On the rear end of a motor shaft, one disc carries both a brake's armature and an encoder's magnetic ring, at up to 1,700 rpm. z = 0 is its face toward the armature; z grows rearward.

- Shaft end: 47.96 mm across, 34 mm bore, end face with its shim at z = 2. Six M2.5 cap screws on a 40 mm circle from 0° (heads 4.5 × 2.5 mm) and a 3 mm dowel at 30°.
- Armature: flat leaf spring, 78 mm across, on z = 0; three M3 screws on a 69 mm circle from 0°, reaching z = 3.5. Holding torque 6 N m.
- Encoder ring: bore 48, outside 67, 4 mm thick, front face at z = 3.5, bonded.
- The encoder's reader begins at z = 8, outside 50 mm diameter.
- A 29.5 mm tube passes through.
- Dry, closed space. Yearly need: 300.

Three M3 screws must hold in only 3.5 mm of thread, each with 6 / 0.0345 / 3 = 58 N across it when the brake holds. Mild steel gives sound threads at that depth and is cheap to turn; zinc plating protects it. The disc is turned from bar, parted off, then recessed in soft jaws.

The flange is 78 mm across and 3.5 mm thick, to back the whole leaf spring. A 48 mm recess, 2 mm deep, centres it on the shaft.

Behind the flange a spigot takes the encoder ring with 0.04 mm of play for retaining compound. The spigot is hollow: a 45.5 mm cup, 3 mm deep, sinks the M2.5 heads, so that nothing stands beyond z = 7.5 and the reader is clear. The web under the heads is 2.5 mm thick.

CAD program (OpenSCAD, mm):

```openscad
// Brake disc.

$fn = 240;

BREAK = 0.3;  // chamfer on the turned edges
ROOT = 0.4;  // radius in turned corners
BOND = 0.04;
CLEAR = 2.9;  // clearance hole for an M2.5 screw
DOWEL_HOLE_D = 3.1;
SHAFT_END_D = 48;
SHAFT_BORE = 34;
DISC_PCD = 40;
DISC_SCREWS = 6;
ARMATURE_PCD = 69;
ARMATURE_SCREWS = 3;
ARMATURE_HOLE_D = 3;
DISC_D = 78;
DISC_T = 3.5;
DISC_RECESS = 2;
DISC_WEB_T = 2.5;
DISC_CUP_D = 45.5;
CODE_BORE = 48;
CODE_T = 4;
DISC_L = DISC_T + CODE_T;
eps = 0.01;

// Corners as [diameter, z, edge]: a positive edge is a chamfer, a negative one a radius
DISC_OUTSIDE = [
    [DISC_D, 0, BREAK],
    [DISC_D, DISC_T, BREAK],
    [CODE_BORE - BOND, DISC_T, -ROOT],
    [CODE_BORE - BOND, DISC_L, BREAK]
];
DISC_INSIDE = [
    [SHAFT_END_D, 0, BREAK],
    [SHAFT_END_D, DISC_RECESS, -ROOT],
    [SHAFT_BORE, DISC_RECESS, BREAK],
    [SHAFT_BORE, DISC_RECESS + DISC_WEB_T, BREAK],
    [DISC_CUP_D, DISC_RECESS + DISC_WEB_T, -ROOT],
    [DISC_CUP_D, DISC_L, BREAK]
];

function reversed(list) = [for (i = [len(list) - 1 : -1 : 0]) list[i]];
function place(corner) = [corner[0] / 2, corner[1]];
function unit(v) = v / norm(v);

// Points that chamfer or round the square corner p, with u and v along its two sides
function corner_points(p, u, v, edge) =
    edge > 0
        ? [p + edge * u, p + edge * v]
        : [for (a = [0 : 7.5 : 90]) p - edge * (u * (1 - sin(a)) + v * (1 - cos(a)))];

// The section that a round piece is revolved from.
module half_section(outside, inside) {
    corners = concat(outside, reversed(inside));
    n = len(corners);
    polygon([
        for (i = [0 : n - 1])
            let (
                p = place(corners[i]),
                u = unit(place(corners[(i + n - 1) % n]) - p),
                v = unit(place(corners[(i + 1) % n]) - p)
            )
            each corner_points(p, u, v, corners[i][2])
    ]);
}

module bolt_circle(pcd, count, d, start = 0) {
    for (k = [0 : count - 1])
        rotate([0, 0, start + 360 * k / count])
            translate([pcd / 2, 0, -eps])
                cylinder(d = d, h = DISC_L + 2 * eps, $fn = 96);
}

difference() {
    rotate_extrude() half_section(DISC_OUTSIDE, DISC_INSIDE);
    bolt_circle(DISC_PCD, DISC_SCREWS, CLEAR);
    bolt_circle(DISC_PCD, 1, DOWEL_HOLE_D, 180 / DISC_SCREWS);
    bolt_circle(ARMATURE_PCD, ARMATURE_SCREWS, ARMATURE_HOLE_D);
}
```
